The upper arm of a surgical robot rolls on a hollow spindle that sticks out of the shoulder. Your part holds that spindle's bearings and bolts to the shoulder yoke. Two per robot, twenty a year, under covers.

Measure from the swing axis along the arm (z), and from the arm's axis sideways (x, inward) and up (y).
- Yoke face: z = 31, from x = −23.5 to 23 and y = −40 to 26, tappable outside two openings: 40 mm round the axis for the gear, and 16 mm round the roll motor's shaft.
- Spindle: 25 mm journal from z = 35 to 73, then a shoulder. It goes in from the front; its gear is fitted from behind and runs inside the yoke.
- Roll motor: its shaft end needs a 6 × 13 × 3.5 bearing starting at z = 31, at (−6.2, −23.2). Two of its M3 threads face you at (−18.8, −26.5) and (3, −32.4).
- Covers: a 44 mm opening round the axis; inside, room to x = −24.3, y = 34.8 and y = −40.8; on the inward side the wall slants, from x = 31.9 at z = 31 to x = 16.8 at z = 36.

The arm bends the front bearing's place with 8 N m. The position on the yoke sets the gear mesh.

The 44 mm opening decides the section. A 25 × 37 × 7 bearing in a barrel of 42.5 mm leaves a wall of 2.8 mm, so I mill the piece from 7075.

The two bearings go as far apart as the journal allows, at z = 35 and 66. Their centres are 31 mm apart, and 8 N m puts about 260 N on the rear one. Their seats open away from each other with a land of 34 mm bore between, so one goes in from each end.

A 5 mm flange lies on the yoke and also holds the seat for the motor shaft's bearing. That seat breaks into the relief behind the rear spindle bearing, which does no harm once both are in, as the small bearing ends 0.5 mm before the large one begins. But it stands 1 mm in the large one's way, so the large one goes in first.

Two 3 mm dowels fix the gear centres. Three countersunk M3 screws hold the flange, and two longer ones pass through flange and yoke into the motor.

The part in CadQuery (millimetres):

```python
"""Roll housing."""

import math
import cadquery as cq

CLEARANCE = {2: 2.4, 2.5: 2.9, 3: 3.4, 4: 4.5, 5: 5.5, 6: 6.6}  # ISO 273
SUNK_HEAD = 2.24  # ISO 10642, in screw diameters
BEARING = {  # ISO 15
    "71808": (40, 52, 7), "6804": (20, 32, 7), "6805": (25, 37, 7), "6802": (15, 24, 5), "6704": (20, 27, 4), "71804": (20, 32, 7),
    "696": (6, 15, 5), "695": (5, 13, 4), "686": (6, 13, 3.5), "MR95": (5, 9, 3),
}
LEAD_IN = 0.3
PRESS = 0.02  # interference of a pin
GLUE_GAP = 0.02  # on the diameter, for retaining compound
BEARING_FIT = dict.fromkeys(BEARING, 0.01) | dict.fromkeys(("71808", "6704", "71804"), 0.015)  # interference of a pressed ring: k5 to m5, N7
GLUED_RINGS = ("71808", "6704", "686", "MR95")  # thin outer rings keep their clearance in an H7 seat
DOWEL = 3
BIG = dict(d=32, gear=24, motor=18, brake=10, encoder=5, pilot=16, boss=2, shaft=6, long=15, flat=2.5, seat=4, circle=13, screw=3, holes=6, socket=17.5)
PINION_BEARING = BIG["long"] - BEARING["686"][2]  # the far end of each large pinion's shaft runs in a bearing of its own
BIG_MODULE = 0.6
BIG_PINION = 18
ROLL_TEETH = 62


def polar(radius, angle):
    return radius * math.cos(math.radians(angle)), radius * math.sin(math.radians(angle))


THIRDS = (0, 120, 240)
BLOCK_BACK = 19.5
BLOCK_FACE = 31
BLOCK_X = (-23.5, 23)
BLOCK_BOTTOM = -40
ROLL_CENTRES, ROLL_ANGLE = BIG_MODULE * (ROLL_TEETH + BIG_PINION) / 2, 255
ROLL_MOTOR = polar(ROLL_CENTRES, ROLL_ANGLE)
ROLL_FLANGE, ROLL_FLANGE_SIDE, ROLL_FLANGE_TOP, ROLL_HOUSING_D, ROLL_BEARINGS = 36, 14.5, 27.5, 43, (35, 66)
ROLL_SCREWS, ROLL_DOWELS = [(-18, 20.5), (10.5, 23.3), (10, -24.5)], [(-20.5, 12.5), (10.5, -35)]


def housing_r(name):
    return (BEARING[name][1] + (GLUE_GAP if name in GLUED_RINGS else -BEARING_FIT[name])) / 2


def cutter(points, centre=(0, 0)):
    """A round tool on a vertical axis; points are (radius, height) from the bottom up."""
    profile = [(0, points[0][1]), *points, (0, points[-1][1])]
    return cq.Workplane("XZ", origin=(*centre, 0)).polyline(profile).close().revolve(360, (0, 0), (0, 1))


def pinion_seat(centre):
    """The seat of the bearing on the far end of a large pinion's shaft."""
    mouth, r = BLOCK_BACK + PINION_BEARING, housing_r("686")
    _, outside, width = BEARING["686"]
    relief = outside / 2 - 1
    return cutter([
        (r + LEAD_IN, mouth), (r, mouth + LEAD_IN), (r, mouth + width),
        (relief, mouth + width), (relief, mouth + width + 0.3),
    ], centre)


def bearing_pair(name, starts):
    """Two seats that open away from each other, the land between them and the relief below."""
    _, outside, width = BEARING[name]
    r, land, relief = housing_r(name), (outside - 3) / 2, outside / 2 + LEAD_IN
    low, high = starts
    return cutter([
        (relief, BLOCK_FACE), (relief, low),
        (r + LEAD_IN, low), (r, low + LEAD_IN), (r, low + width),
        (land, low + width), (land, high),
        (r, high), (r, high + width - LEAD_IN), (r + LEAD_IN, high + width),
    ])


# the two that pass through the roll housing too
ROLL_MOTOR_SCREWS = [
    (ROLL_MOTOR[0] + x, ROLL_MOTOR[1] + y)
    for x, y in (polar(BIG["circle"], ROLL_ANGLE - 180 + angle) for angle in THIRDS[1:])
]

thick, end = ROLL_FLANGE - BLOCK_FACE, ROLL_BEARINGS[1] + BEARING["6805"][2]
meet = math.sqrt(ROLL_HOUSING_D**2 / 4 - ROLL_FLANGE_SIDE**2)

flange = (
    cq.Workplane("XY", origin=(BLOCK_X[0], BLOCK_BOTTOM, BLOCK_FACE))
    .box(ROLL_FLANGE_SIDE - BLOCK_X[0], ROLL_FLANGE_TOP - BLOCK_BOTTOM, thick, centered=False)
    .edges("|Z")
    .fillet(3)
    .union(cq.Workplane("XY", origin=(0, 0, BLOCK_FACE)).circle(ROLL_HOUSING_D / 2).extrude(thick))
    .edges(cq.selectors.BoxSelector(
        (ROLL_FLANGE_SIDE - 1, -meet - 1, BLOCK_FACE),
        (ROLL_FLANGE_SIDE + 1, meet + 1, ROLL_FLANGE),
    ))
    .fillet(4.2)
)
post = cq.Workplane("XY", origin=(0, 0, ROLL_FLANGE)).circle((ROLL_HOUSING_D - 0.5) / 2).extrude(end - ROLL_FLANGE)

housing = (
    flange.union(post)
    .cut(bearing_pair("6805", ROLL_BEARINGS))
    .cut(pinion_seat(ROLL_MOTOR))
    .copyWorkplane(cq.Workplane("XY", origin=(0, 0, ROLL_FLANGE)))
    .pushPoints(ROLL_SCREWS + ROLL_MOTOR_SCREWS)
    .cskHole(CLEARANCE[3], SUNK_HEAD * 3, 90)
    .copyWorkplane(cq.Workplane("XY", origin=(0, 0, ROLL_FLANGE)))
    .pushPoints(ROLL_DOWELS)
    .hole(DOWEL + PRESS)
)

result = housing
```
